Close the open end of a reducer on the outside of a robot's wrist, so that grease stays in and chips stay out.

- The reducer's end face is flat, 186 mm across, with a 24 mm opening at its centre. The input shaft ends 1 mm below the face.
- An O-ring with a 3 mm cord lies in a groove 2.4 mm deep in that face, 145 to 153 mm across. It needs a flat mating surface.
- Six M5 threads, evenly spaced on a 173 mm circle.
- Grease may press with 0.5 bar during refilling.
- The wrist works close to fixtures, so nothing should stand out beyond the reducer's rim.
- The cap comes off for service.
- 3,000 a year.

The groove and threads are already in the reducer, so the cap only has to be flat and stiff. A disc of 3 mm mild steel S235, laser-cut and powder coated, does it. No boss can point inward, with the shaft 1 mm away.

At 186 mm it ends flush with the reducer's rim. Six 5.5 mm holes on the 173 mm circle keep 3.7 mm of metal to the edge.

Thickness follows from the seal. Half a bar over the 149 mm inside the O-ring pushes with about 870 N, or 145 N a screw. Taken as a plate resting on the ring, the disc sees 1.24 × 0.05 × 74.5² / 3² = 38 MPa and bows outward by about 0.2 mm at its centre. The bow is least near the ring, where the seal needs the surface flat.

CAD program (FreeCAD, mm):

```python
"""Wrist cap."""

import FreeCAD as App
import Part
from FreeCAD import Vector
from math import cos, radians, sin

CLEARANCE = {4: 4.5, 5: 5.5, 6: 6.6, 8: 9, 10: 11, 12: 13.5, 16: 17.5}


def polar(radius, angle):
    return radius * cos(radians(angle)), radius * sin(radians(angle))


def ring(radius, angles, z=0):
    return [Vector(*polar(radius, a), z) for a in angles]


def evenly(count, first=0):
    return [first + 360 * k / count for k in range(count)]


SHEET = 3
J5_CAP_D, J5_CAP_BOLTS = 186, (5, ring(86.5, evenly(6)))

diameter = J5_CAP_D
thickness = SHEET
size, spots = J5_CAP_BOLTS
holes = [Part.makeCylinder(CLEARANCE[size] / 2, thickness, s) for s in spots]

piece = Part.makeCylinder(diameter / 2, thickness)
result = piece.cut(holes)
Part.show(result)
```
